The lid closes the underside of a grease-filled gear case in sea water, and supports the lower end of an upright 12 mm shaft. Depths are measured down from the lid's seat in the case.

- The case bore is 40 across. Its O-ring, 39.5 × 1.5, waits in a groove in the case, centred 3.3 down.
- A circlip groove starts 5.5 down. The circlip's lugs reach in to 27.6 across.
- A gear hub 18 across turns inside, reaching 5.5 down.
- The shaft needs an X-ring, for a gland 16.5 across and 3 long. Outside it goes a pressed bush 5.5 long with a flange 1 thick.
- A swinging arm passes 17.1 down; lid and bush flange must stay above it.
- Bush side load is up to 300 N. Outside pressure is 1.5 bar.
- Quantity: 20 a year.

Gland, bush seat and spigot must share one axis, which suits turning in a single chucking. The lid is 6061, anodised black against sea water.

The spigot is 39.94 mm across and 5.5 mm thick, so its underside meets the circlip. The sea pushes the lid onto its seat with 0.15 × (1,257 - 112) = 172 N, the shaft's own area left out, and the circlip then carries nothing. At the surface it keeps the lid from dropping out and from tipping: 300 N on the bush, centred 7.75 mm below the spigot, loads it with about 300 × 7.75 / 40 = 58 N, which is little for a circlip of this size. A cone 1.3 mm long narrows the leading edge to about 39 mm, which enters the waiting O-ring without cutting it.

Below the spigot a 24 mm boss passes inside the circlip's lugs. It ends 16 mm down, leaving room for the bush flange. Its 16.5 mm bore takes the bush and then the X-ring, which the sea presses against a shoulder.

A 19 mm recess, 6 mm deep, clears the gear hub. The web left between recess and gland is 1.5 mm thick.

CAD program (build123d, mm):

```python
"""Case lid, upright on the shaft's axis. Its seat in the case, from which depths are measured, is at z = -5."""

from build123d import *

SEAL_PLAY = 0.06
TAIL_Z = 10
BEVEL_HUB_D = 18
WHEEL_BACK = 20.5
LID_D, LID_TOP, LID_SPIGOT, LID_BOSS_D, LID_BOTTOM = 40, -5, 5.5, 24, -21
LID_LEAD = (1.3, 0.45)
GLAND_D = 16.5
GLAND = 3
GLAND_LEAD = 0.7
PIVOT_PASSAGE = 12.5
PIVOT_BUSH = 5.5
BASE = (Align.CENTER, Align.CENTER, Align.MIN)


def down(x, y, z):
    return Plane((x, y, z), (1, 0, 0), (0, 0, -1)).location


def turn(*steps, mode=Mode.ADD):
    """Revolves a stepped round, each step (diameter, from z, to z)."""
    with BuildSketch(Plane.XZ) as outline:
        for d, z0, z1 in steps:
            with Locations((d / 4, (z0 + z1) / 2)):
                Rectangle(d / 2, abs(z1 - z0))
    add(Solid.revolve(outline.sketch.face(), 360, Axis.Z), mode=mode)


def rims(part, *where):
    """The round edges about the axis at each (diameter, z)."""
    return [e for e in part.edges().filter_by(GeomType.CIRCLE)
            if any(abs(2 * e.radius - d) < 0.005 and (e.arc_center - Vector(0, 0, z)).length < 0.005 for d, z in where)]


def bore(places, d, depth, sink=0, head=None, point=False):
    """Holes down each place's z, with a countersink, a counterbore (diameter, depth) or a drill's point."""
    tip = depth + point * 0.3 * d
    mouth = [(sink / 2, 3), (sink / 2, 0), (d / 2, (d - sink) / 2)] if sink else [(head[0] / 2, 3), (head[0] / 2, -head[1]), (d / 2, -head[1])] if head else [(d / 2, 0.5)]
    outline = Wire.make_polygon([(r, 0, z) for r, z in [(0, mouth[0][1]), *mouth, (d / 2, -depth), (0, -tip)]])
    drill = Solid.revolve(Face(outline), 360, Axis.Z)
    add([place * drill for place in places], mode=Mode.SUBTRACT)


def gland(mouth):
    """Takes an X-ring from the sea's side, and then the bush that shuts it in."""
    bore([mouth], GLAND_D, PIVOT_BUSH + GLAND, sink=GLAND_D + 2 * GLAND_LEAD)


spigot, low, (lead, narrower) = LID_D - SEAL_PLAY, LID_TOP - LID_SPIGOT, LID_LEAD
with BuildPart() as lid:
    turn((LID_BOSS_D, LID_BOTTOM, low), (spigot, low, LID_TOP - lead))
    with Locations((0, 0, LID_TOP - lead)):
        Cone(spigot / 2, spigot / 2 - narrower, lead, align=BASE)
    chamfer(rims(lid, (LID_BOSS_D, LID_BOTTOM)), 0.5)
    bore([Pos(0, 0, LID_TOP)], PIVOT_PASSAGE, LID_TOP - LID_BOTTOM, head=(BEVEL_HUB_D + 1, LID_TOP - TAIL_Z + WHEEL_BACK + 0.5))
    gland(down(0, 0, LID_BOTTOM))

result = lid.part
```
